Our vacuum feedthrough bolts to a CF40 port, and this is the ring that takes the bolts. The sealing knife edge is not on it, but on a separate 304 stainless head.

From the port-side face: the head is 48.35 mm across, its back shoulder lies at 7.6 mm, and a 38 mm neck follows. The ring must hold the head for good and pull it onto a copper gasket 48.1 mm across.

ISO 3669 fixes the outside at 70 x 12.7 mm, six 6.7 mm holes on 58.7 mm, and the gasket recess at 48.3 mm. A leak tester needs a way in to the gasket's rim from two sides.

Reckon with 8 kN a bolt and repeated bakes at 120 °C. We need 300 a year.

The standard fixes the outside, so the work is in holding the head. The recess bore of 48.3 mm simply carries on to 7.6 mm deep and grips the 48.35 mm head by shrinking. Heated by 180 °C, it grows by 48.3 x 17.3e-6 x 180 = 0.15 mm and drops over. Made of 304 as well, the ring keeps its grip in a bake.

The bolts do not rely on that grip. Behind the head a shoulder 5.1 mm thick carries them: 48 kN over π x 48.3 x 5.1 = 774 mm² is 62 MPa in shear. Its 38.2 mm hole clears the neck by 0.1 mm all round.

The ring is turned, with face, recess wall and shoulder in one chucking so that they run true. Two radial grooves, 1.5 wide and 1 mm deep, cross the face between bolt holes and lead test gas to the gasket.

The part in CadQuery (millimetres):

```python
"""Flange."""

import cadquery as cq

EDGE = 0.3  # broken edges
LOOSE = 0.2
FLANGE_D, FLANGE_T, FLANGE_EDGE = 70, 12.7, 0.6
BOLTS, BOLT_D, BOLT_PCD = 6, 6.7, 58.7
RECESS_D = 48.3
LEAK_W, LEAK_DEEP = 1.5, 1  # leak-test grooves
NECK_D = 38
HEAD_END = 7.6

flange_r = FLANGE_D / 2
bore_r = (NECK_D + LOOSE) / 2

flange = (
    cq.Workplane("XZ")
    .polyline(
        [
            (RECESS_D / 2, 0),
            (flange_r - FLANGE_EDGE, 0),
            (flange_r, FLANGE_EDGE),
            (flange_r, FLANGE_T - FLANGE_EDGE),
            (flange_r - FLANGE_EDGE, FLANGE_T),
            (bore_r + 0.2, FLANGE_T),
            (bore_r, FLANGE_T - 0.2),
            (bore_r, HEAD_END + 0.5),
            (bore_r + 0.5, HEAD_END),
            (RECESS_D / 2, HEAD_END),
        ]
    )
    .close()
    .revolve(360, (0, 0, 0), (0, 1, 0))
    .faces("<Z")
    .workplane(origin=(0, 0, 0))
    .polarArray(BOLT_PCD / 2, 180 / BOLTS, 360, BOLTS)
    .cskHole(BOLT_D, BOLT_D + 2 * EDGE, 90)
)

leak_grooves = cq.Workplane("XY").box(FLANGE_D + 1, LEAK_W, LEAK_DEEP, centered=(True, True, False))

result = flange.cut(leak_grooves)
```
